- Job: closes the end of a sliding table's tunnel on a benchtop robot, and carries that end of the tunnel's cover, which rests on nothing else.
- Datum: deck top z = 0, tunnel middle x = 0. All mating faces lie in one upright plane.
- Cover: 115 wide, top at z = 27, with M3 threads in its end at x = ±53.5, z = 23.5.
- End block on the deck: M3 threads at x = ±42.5, z = 6.5.
- Under the plate, just beyond the deck's edge: the base's front or rear panel, its top flush with the deck at z = 0.
- Load: half of a 0.6 kg cover, and a hand leaning on it with 100 N.
- Dry workshop, in the operator's sight and reach.
- 1,200 a year.

The piece has to shut an opening 115 wide and 27 high and tie two neighbours together in one plane. A flat plate does both, so it is laser-cut from 5052-H32 sheet with no bends, then tumbled and anodised, because hands touch its edges.

It is 2 mm thick. If 100 N came to bear on the two upper screws, the pressure in their holes would be 100 / (2 × 3 × 2) = 8 MPa, which is very little.

The outline follows the cover's width and top, with 1 mm corners. The lower edge stops 0.3 above the panel under it, so that the plate never stands on the panel and lifts the cover. Four 3.4 mm holes leave the M3 screws some play to line up cover and block. The upper holes keep 1.8 mm of metal to the top edge.

The part in build123d (millimetres):

```python
"""Y cap. y = 0 is the middle of the tunnel's length; the mating faces lie at y = -241."""

import math
from build123d import *

UP = (0, 0, 1)
RIGHT = (1, 0, 0)
FRONT = (0, -1, 0)
BACK = (0, 1, 0)
SIDES = (-1, 1)
CUT = Mode.SUBTRACT


def seats(way, points):
    """Places on the face of a tapped piece; their z points out of it, toward the screw's head."""
    return [Location(Plane(p, z_dir=way)) for p in points]


CLEARANCE = {3: 3.4, 4: 4.5, 5: 5.5, 6: 6.6}
COUNTERBORE = {3: 6, 4: 8, 5: 10, 6: 11}
Y_COVER_HALF_W = 57.5
Y_COVER_HALF_L = 241
Y_COVER_TOP = 27
Y_CAP_T = 2
CAP_LOW_SEATS = seats(FRONT, [(side * 42.5, -Y_COVER_HALF_L, 6.5) for side in SIDES])
CAP_HIGH_SEATS = seats(FRONT, [(side * 53.5, -Y_COVER_HALF_L, 23.5) for side in SIDES])


def outline(points):
    """A closed wire through corners (u, v), or (u, v, radius) where the corner is rounded."""
    corners = []
    for before, here, after in zip([points[-1], *points[:-1]], points, [*points[1:], points[0]]):
        p = Vector(*here[:2])
        if len(here) < 3 or not here[2]:
            corners.append([p])
            continue
        a, b = (Vector(*before[:2]) - p).normalized(), (Vector(*after[:2]) - p).normalized()
        half = math.acos(a.dot(b)) / 2
        reach = here[2] / math.tan(half)
        corners.append([p + a * reach, p + (a + b).normalized() * (here[2] / math.sin(half) - here[2]), p + b * reach])
    edges = []
    for corner, following in zip(corners, corners[1:] + corners[:1]):
        if len(corner) == 3:
            edges.append(Edge.make_three_point_arc(*corner))
        if (following[0] - corner[-1]).length > 1e-6:
            edges.append(Edge.make_line(corner[-1], following[0]))
    return Wire(edges)


def rect(u0, u1, v0, v1, r=0):
    return [(u0, v0, r), (u1, v0, r), (u1, v1, r), (u0, v1, r)]


def prism(axis, start, end, points, *voids, at=Location(), mode=Mode.ADD):
    """Sketches an outline with its voids and extrudes it along X (sketched in y, z), Y (in x, z) or Z (in x, y)."""
    plane, way = {"X": (Plane.YZ, Vector(RIGHT)), "Y": (Plane.XZ, Vector(BACK)), "Z": (Plane.XY, Vector(UP))}[axis]
    sketch = Face(outline(points), [outline(void) for void in voids]).moved(at * Pos(way * start) * plane.location)
    extrude(sketch, amount=end - start, dir=(at * Pos(way)).position - at.position, mode=mode)


def spun(profile, places=(Location(),), mode=Mode.ADD):
    """Revolves a profile (radius, z) about the z axis of each place."""
    body = Solid.revolve(Face(outline(profile)).moved(Plane.XZ.location), 360, Axis.Z)
    add([body.moved(place) for place in places], mode=mode)


def passed(places, d, grip, sunk=0):
    """A clearance hole above each seat, counterbored if the head is sunk."""
    head = [(COUNTERBORE[d] / 2, grip), (COUNTERBORE[d] / 2, grip + sunk)] if sunk else []
    spun([(0, 0), (CLEARANCE[d] / 2, 0), (CLEARANCE[d] / 2, grip), *head, (0, grip + sunk)], places, CUT)


with BuildPart() as part:
    prism("Y", -Y_COVER_HALF_L - Y_CAP_T, -Y_COVER_HALF_L, rect(-Y_COVER_HALF_W, Y_COVER_HALF_W, 0.3, Y_COVER_TOP, 1))
    passed(CAP_LOW_SEATS + CAP_HIGH_SEATS, 3, Y_CAP_T)

result = part.part
```
